- Quietens and spreads the air that leaves a robot vacuum's blower, just before the side grille.
- Datum: the middle of the passage, on the deck.
- The passage runs between a round screw tower and a slanting rib and widens downstream; just upstream of the datum it is about 37 mm wide. The rib is 30 high, and so is a short one that runs to the tower. The cover's underside lies about 44 above the deck, so the passage is open over the ribs; a 1 mm cable crosses them there, 35 above the deck.
- The blower's outlet, 13 × 13 mm, ends about 20 mm upstream.
- The air has already been filtered; it is slightly warm.
- It must stay put without a frame, and is never serviced.
- One per robot, 60,000 a year.

Air leaves the blower through 169 mm². A block of open-celled foam stands across the passage, from the deck to the cover. What goes through it is spread over 37 × 44 mm, about 1,600 mm²; if that were all the air, its speed would fall to some 10 per cent before it reaches the grille. The foam also damps the blower's whine.

The piece is die-cut from 5 mm sheet. That is thick enough to stand on edge by itself, yet thin enough not to choke the blower. Its 37 mm length fills the narrow side of the passage to within about 2 mm; one edge leans on the slanting rib, and glue holds the piece there. The height is that of the passage and 1 mm more. Corners have a 1 mm radius.

A block only as high as the 30 mm ribs would end about 14 mm below the cover, and part of the air would slip over it unquietened. This one is 45 mm high, so that the cover presses lightly on it.

The ribs belong to the chassis, and its designer is asked to raise both from 30 to 41 mm, or the air will go round over them. Each needs a notch for the cable, 2 mm wide and 8 mm deep; the slanting rib's is left open toward the upstream end, which is only 2 mm away. The tower is only 33 mm high, and a 6.5 mm screw boss of the cover stands on it; above the tower the short rib must therefore end 1 mm clear of that boss, or the cover will not close. About 3 mm stays open over the raised ribs, and between the block and the boss, so some air still gets by there unquietened.

The part in OpenSCAD (millimetres):

```openscad
// Exhaust foam, drawn lying flat, the origin in the middle of its upstream face.
//
// In place it stands on its short edge with y up, and the origin lies 22.5 above the deck until the cover presses on the foam.

$fn = 96;

EXHAUST_FOAM_H = 45;  // 1 more than the passage, so that the cover presses on it
width = 37;
thickness = 5;
corner_r = 1;

// A flat outline around the origin, its corners rounded.
module patch(width, height, radius) {
    offset(r = radius)
        square([width - 2 * radius, height - 2 * radius], center = true);
}

linear_extrude(height = thickness)
    patch(width, EXHAUST_FOAM_H, corner_r);
```
